A flag on a linear carriage tells a slotted optical sensor that the axis is home. 900 a year, for a clean indoor machine.

Take the axis's centre line and the back of its housing as datums.

- Carriage: a flat end face with two M3 threads, 20 and 26 mm from the centre line and 32 mm up.
- Sensor: its slot is 5 mm wide, centred 32 mm from the centre line, and runs along the travel. It is open at the top, from 21 to 30 mm up.
- At the end of the travel the sensor's light beam stands 14 mm beyond the carriage's end face. The flag must break it shortly before that.
- The carriage approaches at up to 500 mm/s and must never touch the sensor.

The flag has to turn a corner, from the carriage's end face into a slot that runs along the travel. One bend in thin sheet does that. It is laser-cut from 0.91 mm steel, bent once and zinc-plated.

The blade stands in the middle of the slot. With 5 mm of slot and 0.91 mm of sheet, 2 mm stays free on each side, enough for the play of the screw holes. It reaches 16 mm out from the carriage, so it breaks the beam 2 mm before the end of the travel.

The flag is 12 mm wide, from 23.5 to 35.5 mm up. Its lower edge dips 6.5 mm into the slot and stays 2.5 mm above the slot's floor. Two 3.4 mm holes take the M3 screws; with one screw the flag could turn and strike the fork.

The part in CadQuery (millimetres):

```python
"""Home flag. x runs out from the axis's centre line and y up from the back of its housing; z = 0 is the carriage's end face, and z points along the travel to the sensor."""

import cadquery as cq

SHIM = 0.91
SENSOR_U = 32
FORK_S = 14
FLAG_U, FLAG_Z, FLAG_SCREW_Z = (26, 20), (23.5, 35.5), 32
CLEARANCE = {3: 3.4, 4: 4.5, 5: 5.5, 6: 6.6}

edge, width = SENSOR_U - 1.5 * SHIM, FLAG_Z[1] - FLAG_Z[0]

# The bent sheet, with an inside radius of SHIM
flag = (
    cq.Workplane("XZ", origin=(0, sum(FLAG_Z) / 2, 0))
    .moveTo(FLAG_U[1] - 4, 0)
    .lineTo(edge, 0)
    .tangentArcPoint((edge + 2 * SHIM, 2 * SHIM), relative=False)
    .lineTo(edge + 2 * SHIM, FORK_S + 2)
    .lineTo(edge + SHIM, FORK_S + 2)
    .lineTo(edge + SHIM, 2 * SHIM)
    .tangentArcPoint((edge, SHIM), relative=False)
    .lineTo(FLAG_U[1] - 4, SHIM)
    .close()
    .extrude(width / 2, both=True)
    .edges("|Z and <X")
    .fillet(1)
)

# Screw holes
holes = (
    cq.Workplane("XY")
    .pushPoints([(u, FLAG_SCREW_Z) for u in FLAG_U])
    .circle(CLEARANCE[3] / 2)
    .extrude(SHIM)
)

result = flag.cut(holes)
```
